Leads pass from a motor's winding and brake into its connection box through a window in a 7 mm aluminium web. The window is a slot with round ends, 42 × 16 mm. This part closes it and keeps the leads in place, clear of a brake disc that turns nearby. In a row lie three leads of 3.6 mm, a pair of 1 mm and a pair of 1.5 mm. All already have plugs on their ends when they come through. The brake's body lies against the far side of the web, up to the window's edge, so nothing may overlap that edge there; the box side is free. The web reaches about 110 °C. 4,000 are needed a year.

The plugs are far larger than the leads, so the leads can't be threaded through holes. Each of the five holes is therefore slit to one long edge, and the part is clipped on from the side, then pushed into the window, which closes the slits.

Silicone stays elastic at 110 °C and is soft enough to open by hand. It is pressed in a mould, and the slits are cut with a knife afterwards.

The body is 42.6 × 16.6 mm, which gives 0.6 mm of squeeze. A squeeze of 0.2 mm would be too little to hold it in: a silicone moulding of this size varies by about as much, and nothing else keeps it from working out toward the box. The body is 7 mm deep, flush with the web on the brake's side, with a 0.5 mm chamfer to start it. On the box side a head 1.5 mm thick overlaps the window by 1.5 mm all round and stops it going through. Holes at 7.5 mm pitch leave at least 3.9 mm of rubber between leads. Three are 3.6 mm, to fit the thick leads. The pairs are only 2 and 3 mm across, and could slip through holes of that size toward the disc. The hole for the 1 mm pair is therefore 1.8 mm, and that for the 1.5 mm pair 2.8 mm, each 0.2 mm less than its pair.

The model, in CadQuery:

```python
"""Grommet. Slit to each hole, it is clipped onto the leads, pushed into the window, and holds them clear of the brake."""

import cadquery as cq

RUBBER_GRIP = 0.6  # well over what the moulding varies by
LEAD_IN = 0.5
SHIELD_WEB = 7
WINDOW_L = 42
WINDOW_W = 16
GROMMET_BORES = (3.6, 3.6, 3.6, 1.8, 2.8)  # three thick leads, the pair of 1 and the pair of 1.5
GROMMET_HOLES, GROMMET_PITCH, GROMMET_SLIT, GROMMET_LIP, GROMMET_HEAD_T = len(GROMMET_BORES), 7.5, 0.1, 1.5, 1.5


def grommet_moulding():
    """Origin under its head."""
    head = (
        cq.Workplane("XY")
        .slot2D(WINDOW_L + 2 * GROMMET_LIP, WINDOW_W + 2 * GROMMET_LIP)
        .extrude(-GROMMET_HEAD_T)
    )
    grommet = (
        cq.Workplane("XY")
        .slot2D(WINDOW_L + RUBBER_GRIP, WINDOW_W + RUBBER_GRIP)
        .extrude(SHIELD_WEB)
        .faces(">Z")
        .edges()
        .chamfer(LEAD_IN)
        .union(head)
    )
    for k, bore in enumerate(GROMMET_BORES):
        x = (k - (GROMMET_HOLES - 1) / 2) * GROMMET_PITCH
        grommet = grommet.cut(
            cq.Workplane("XY", origin=(x, 0, 0)).circle(bore / 2).extrude(2 * SHIELD_WEB, both=True)
        )
    return grommet


slits = (
    cq.Workplane("XY", origin=(0, -WINDOW_W / 2, 0))
    .rarray(GROMMET_PITCH, 1, GROMMET_HOLES, 1)
    .box(GROMMET_SLIT, WINDOW_W, 3 * SHIELD_WEB)
)

result = grommet_moulding().cut(slits)
```
